This part carries a roll of insulating rings on tape and lets it turn as the tape is drawn off, without running on by itself.

From the face of the arm that holds it, along the axis:
- A fixed shoulder screw, 10 mm in diameter, stands out 40 mm. Its head, 16 mm across, retains whatever turns on it.
- A spring washer, 20 mm across, lies against the arm and is to be pressed to 0.7 mm.
- The roll has a card core of 41.8 mm bore, 30 mm wide. It is 82 mm across and weighs 90 g. It must be held without tools and sit square.

The axis is horizontal, the speed is low and the room is dry. The yearly need is 60.

The load is under 1 N, so running true matters more than strength. I turn the hub from 6061 aluminium and ream its bore in the same chucking, which keeps bore and seat coaxial.

The length follows from the screw: 40 − 0.7 = 39.3 mm. The spring washer then stays pressed, and its drag stops the roll from running on. The bore is 10.1 mm, 0.1 mm over the shoulder, with a chamfer at each end.

The seat is 42 mm in diameter, 0.2 mm more than the card core, so the roll is pushed on by hand and grips. A flange, 48 mm across and 4 mm thick, stops it square on the arm's side. With the 30 mm roll in place, 5.3 mm of the seat stays free in front. A 1 mm chamfer there leads the core on.

The part in build123d (millimetres):

```python
"""Reel hub. Z is the axis and points away from the arm; z = 0 is the flange's face on the spring washer, 0.7 mm from the arm."""

from build123d import *

HUB_D = 42
HUB_L = 39.3
REEL_HUB = [(5.05, 0.5), (5.55, 0), (HUB_D / 2 + 3, 0), (HUB_D / 2 + 3, 4), (HUB_D / 2, 4), (HUB_D / 2, HUB_L - 1), (HUB_D / 2 - 1, HUB_L), (5.55, HUB_L), (5.05, HUB_L - 0.5)]

with BuildPart() as hub:
    with BuildSketch(Plane.XZ):
        Polygon(*REEL_HUB, align=None)
    revolve()

result = hub.part
```
